A gripper has three of these sliding carriers, 1,200 a year, each taking a finger along a radial channel 30 wide and 23.5 high, with 5 mm ledges as its floor near the centre and a plate with a 19.5 mm slot above. Measured from the outer end face, which stands 63 mm from the gripper's axis when shut, and from the underside, a driving T-head 18 wide and 4.97 thick on an 8.6 neck slopes down and outwards at 50°; its outer face passes through a point 39 in and 10.96 up, and it rises 12 mm to push the carrier out. Fingers fit the top by M6, 6 mm dowel and M6 at 5.5, 16.5 and 27.5 in, or the end by four M6, 19 x 10, centred 9.7 up. They load it with 1,027 N outwards, 40 mm above the top, and grease may run short.

Tipping is the hard part, so the block fills its channel: 29.92 x 23.42 mm, and 53.5 long. Its inner end then stops 9.5 mm from the axis, just short of the 8.6 mm where the corners of the three would meet.

I mill it from flat bar in 16MnCr5, then case-harden and grind it, since it slides in plain contact and may run dry. The T-slot is cut with the block on an angle plate. It is 18.4 wide, with a 9 mm opening between lips 5 mm thick. The slot's outer wall is pushed to open, and the lips are pulled to shut.

A recess where the head enters and a groove across the feet of the lips cut back the sharp ends, so the hook has a lead-in; the groove also holds grease. The end threads are 12 deep, the top threads 10 and the dowel hole 8.

CAD program (CadQuery, mm):

```python
"""Jaw."""

import math
import cadquery as cq

M6 = (6, 1, 5)
DRILL_POINT = 118
PITCHES_PAST_TAP = 3
REAM_STOCK, REAM_ROOM = 0.2, 1.5  # on the diameter; drilled depth past the reamer or wheel
MOUTH = 0.3  # chamfer on tapped and reamed holes
EDGE = 0.3  # broken edges
STROKE = 12  # of the piston
SLOPE = 50  # of the hooks, from the jaws' line of travel
HOOK_RISE = math.tan(math.radians(SLOPE))
END_GAP = 0.5  # over and under the wedge at the ends of its stroke
BODY_H = 75
CHANNEL_W, CHANNEL_H = 30, 23.5
CHANNEL_Z = BODY_H - CHANNEL_H
WEDGE_H = 14
ARM_W = 18
WEDGE_Z = BODY_H - END_GAP - STROKE - WEDGE_H
HOOK_TOP_X = 24  # where the pushing face meets the wedge's top
HOOK_T = 5
HOOK_NECK_W = 8.6
HOOK_LIP_T = 5
HOOK_SIDE_GAP = 0.2
HOOK_LEAD = 0.7  # taken off each sharp end of a hook's face, which leaves a lead-in
RELIEF_W, RELIEF_DEPTH, RELIEF_ROOT, RELIEF_CORNER = 4, 1.5, 0.5, 2.5  # the cuts that make these lead-ins
PULL_TOP_X = HOOK_TOP_X - HOOK_T / math.sin(math.radians(SLOPE))  # where the pulling faces meet the wedge's top
JAW_PLAY = 0.08  # before the channel is anodised
JAW_W, JAW_H = CHANNEL_W - JAW_PLAY, CHANNEL_H - JAW_PLAY
JAW_END_X = 63
JAW_L = 53.5
FACE_HOLE_PITCH = (19, 10)  # four M6 for a finger on the end face
FACE_HOLE_Z = 9.7
TOP_HOLE_X, TOP_HOLE_PITCH = -5.5, 11  # M6, 6 H7 and M6 for a finger on top
TOP_THREAD_MOUTH = 0.6
FACE_THREAD_DEPTH, TOP_THREAD_DEPTH, FINGER_DOWEL_DEPTH = 12, 10, 8
TOP_THREADS = [(TOP_HOLE_X, 0), (TOP_HOLE_X - 2 * TOP_HOLE_PITCH, 0)]
FINGER_DOWEL_AT = (TOP_HOLE_X - TOP_HOLE_PITCH, 0)
JAW_Z = CHANNEL_Z + JAW_PLAY / 2
JAW_HOOK_AT = (HOOK_TOP_X - JAW_END_X, WEDGE_Z + WEDGE_H - JAW_Z)
LIP_FOOT_X = PULL_TOP_X - JAW_END_X + JAW_HOOK_AT[1] / HOOK_RISE
LIP_RELIEF_X = LIP_FOOT_X - HOOK_LEAD + RELIEF_W / 2
ENTRY_X = JAW_HOOK_AT[0] - (JAW_H - JAW_HOOK_AT[1]) / HOOK_RISE + HOOK_LEAD
ENTRY_Z = (LIP_FOOT_X + JAW_L - HOOK_LEAD) * HOOK_RISE
ENTRY_W = ARM_W + 2 * (HOOK_SIDE_GAP + RELIEF_CORNER)
DOWEL_D = 6


def point_length(d):
    return d / 2 / math.tan(math.radians(DRILL_POINT / 2))


def tap_drill_depth(thread, depth):
    return depth + PITCHES_PAST_TAP * thread[1]


def half_section(points):
    """Half of a turned section, from (diameter, z) corners."""
    return cq.Workplane("XZ").polyline([(d / 2, z) for d, z in points]).close()


def blind_hole(d, depth, drill_d, drill_depth, mouth=MOUTH):
    """A tapped, reamed or ground hole down from z = 0, with its chamfer and the end of its drilling."""
    return half_section([(0, 0), (d + 2 * mouth, 0), (d, -mouth), (d, -depth), (drill_d, -depth), (drill_d, -drill_depth),
                         (0, -drill_depth - point_length(drill_d))]).revolve(360, (0, 0, 0), (0, 1, 0))


def tapped_hole(thread, depth, mouth=MOUTH):
    return blind_hole(thread[0], depth, thread[2], tap_drill_depth(thread, depth), mouth)


def fitted_hole(d, depth):
    return blind_hole(d, depth, d - REAM_STOCK, depth + REAM_ROOM)


def relief(outline, depth):
    """A recess down from z = 0, with a round root against cracks in the quench."""
    return cq.Workplane("XY").placeSketch(outline).extrude(-depth).faces("<Z").edges().fillet(RELIEF_ROOT)


def hook_plane(x, z):
    """Square to a hook's slope at a point of its pushing face; its y points out of the wedge."""
    return cq.Plane(origin=(x, 0, z), xDir=(0, 1, 0), normal=(math.cos(math.radians(SLOPE)), 0, -math.sin(math.radians(SLOPE))))


face_thread, top_thread = tapped_hole(M6, FACE_THREAD_DEPTH), tapped_hole(M6, TOP_THREAD_DEPTH, TOP_THREAD_MOUTH)
dowel_hole = fitted_hole(DOWEL_D, FINGER_DOWEL_DEPTH)
entry = relief(cq.Sketch().rect(ENTRY_W, ENTRY_W).vertices().fillet(RELIEF_CORNER), JAW_H - ENTRY_Z)
lip_relief = relief(cq.Sketch().rect(RELIEF_W, 2 * JAW_W), RELIEF_DEPTH)

jaw = (
    cq.Workplane("XY")
    .box(JAW_L, JAW_W, JAW_H, centered=(False, True, False))
    .translate((-JAW_L, 0, 0))
    .edges("not(|Z and <X)")
    .chamfer(EDGE)
)

# sloping inner end with the T-slot for the wedge
arm_x, neck_x = ARM_W / 2 + HOOK_SIDE_GAP, HOOK_NECK_W / 2 + HOOK_SIDE_GAP
lip_y = -HOOK_T - HOOK_LIP_T
slot = (
    cq.Workplane(hook_plane(*JAW_HOOK_AT))
    .polyline([(0, 0), (arm_x, 0), (arm_x, -HOOK_T), (neck_x, -HOOK_T), (neck_x, lip_y),
               (JAW_W, lip_y), (JAW_W, lip_y - JAW_H), (0, lip_y - JAW_H)])
    .mirrorY()
    .extrude(JAW_L, both=True)
)
jaw = jaw.cut(slot)

# lead-ins: a recess where the hook enters, and a groove across the lips' feet that also holds grease
jaw = jaw.cut(entry.translate((ENTRY_X - ENTRY_W / 2, 0, JAW_H)))
jaw = jaw.cut(lip_relief.rotate((0, 0, 0), (1, 0, 0), 180).translate((LIP_RELIEF_X, 0, 0)))

# finger holes in the end face and the top
face_holes = (
    cq.Workplane("YZ", origin=(0, 0, FACE_HOLE_Z))
    .rarray(*FACE_HOLE_PITCH, 2, 2)
    .eachpoint(lambda loc: face_thread.val().moved(loc), useLocalCoordinates=True)
)
jaw = jaw.cut(face_holes)
for x, y in TOP_THREADS:
    jaw = jaw.cut(top_thread.translate((x, y, JAW_H)))
jaw = jaw.cut(dowel_hole.translate((*FINGER_DOWEL_AT, JAW_H)))

result = jaw
```
